The rear wall of a vacuum drying chamber also forms its rear legs. All places are from the chamber's axis, seen from the front.

- It is welded to walls 306 x 281 mm outside, with 33 mm outer corners.
- Air presses on it with 0.101 x 300 x 275 = 8.3 kN. Two upright channels, 25 mm wide, are welded behind it at x ±50.
- The oven dries at up to 150 °C, in air, nitrogen and water vapour. The walls welded to this one then reach 210 °C under their heaters, which end 12 mm in front of it. It is wiped with alcohol.
- Openings: a probe with M12 thread at (-126, -102), a 10 mm pipe at (-88, 94), an 8 mm pipe at (-113, 117).
- Two rails, 40 mm wide, centred at x ±100, have their tops 195 mm below the axis. Each leg carries about 120 N and must be guided by the rail's inner edge.
- Over each rail's middle a tongue, 16 mm wide and 12.5 mm above it, must hold the leg down but let it slide.
- The rails are near 20 °C; little heat may reach them.
- Annual quantity: 1,200.

Vapour and alcohol rule out painted steel, so this is 304. Wall and legs are cut as one flat piece, which saves welding the legs on.

The plate is 4 mm thick. The widest strip between a channel and a side wall is 87.5 mm, so its stress is 0.101 x 87.5² / (2 x 4²) = 24 MPa. The plate stands 4 mm past the walls all round.

The legs are only 16 mm wide, to keep heat in: even with their tops at the heaters' 210 °C, 15 W/mK x 64 mm² x 190 K / 38.5 mm = 4.7 W each. At the full 40 mm of the rail they would lose two and a half times that. The weight needs little: 120 N / 64 mm² is 2 MPa.

At the bottom each leg widens to a toe, 40 x 12 mm, which reaches under the tongue with 0.5 mm of play. A 5 mm prong hangs beside the rail's inner edge, 1 mm clear, and guides the chamber.

The pipe holes are 0.2 mm over size for welding.

CAD program (build123d, mm):

```python
"""Chamber back."""

from build123d import *

CLEAR = {3: 3.4, 4: 4.5, 5: 5.5, 6: 6.6, 8: 9, 10: 10.5, 12: 12.5, 16: 16.4, 20: 20.4}
HEIGHT = 438
FOOT_H = 32
MID_Z = FOOT_H + HEIGHT / 2
GAUGE_AT = (-207, 368)
CHAMBER_X = 68
CHAMBER_W = 300
CHAMBER_H = 275
CHAMBER_R = 30
WALL_T = 3
BACK_T = 4
OUTER_H = CHAMBER_H + 2 * WALL_T
PROBE_AT = (-58, 149)
PUMP_PORT, GAUGE_PORT = (-20, 345), (-45, GAUGE_AT[1])  # x from the cabinet's middle, z from the bench, as for gauge and probe
PUMP_PIPE_D = 10
GAUGE_PIPE_D = 8
RAIL_X = 100
RAIL_W = 40
RAIL_TOP = 56
LEG_W, LEG_PRONG, LEG_PLAY, TOE_H = 16, 5, 1, 12
LEG_X = RAIL_X - RAIL_W / 2 - LEG_PLAY - LEG_PRONG


def off_axis(xz):
    """A place as measured from the chamber's axis."""
    return (xz[0] - CHAMBER_X, xz[1] - MID_Z)


def chamber_outline(out):
    """Width, height and corner radius, so far outside the chamber's inner face."""
    return CHAMBER_W + 2 * out, CHAMBER_H + 2 * out, CHAMBER_R + out


def legs(toes):
    """Two slim legs, with toes if asked. Their prongs run between the rails."""
    sole = RAIL_TOP - MID_Z
    with BuildSketch() as pair:
        with Locations((LEG_X, sole)):
            Rectangle(LEG_W, -sole - OUTER_H / 2, align=Align.MIN)
            Rectangle(LEG_PRONG, LEG_PRONG, align=(Align.MIN, Align.MAX))
            if toes:
                Rectangle(RAIL_W, TOE_H, align=Align.MIN)
        mirror(about=Plane.YZ)
    return pair.sketch


with BuildPart() as back:
    with BuildSketch():
        RectangleRounded(*chamber_outline(WALL_T + 4))
        add(legs(toes=True))
        for at, d in ((PROBE_AT, CLEAR[12]), (PUMP_PORT, PUMP_PIPE_D + 0.2), (GAUGE_PORT, GAUGE_PIPE_D + 0.2)):
            with Locations(off_axis(at)):
                Circle(d / 2, mode=Mode.SUBTRACT)
    extrude(amount=BACK_T)

result = back.part
```
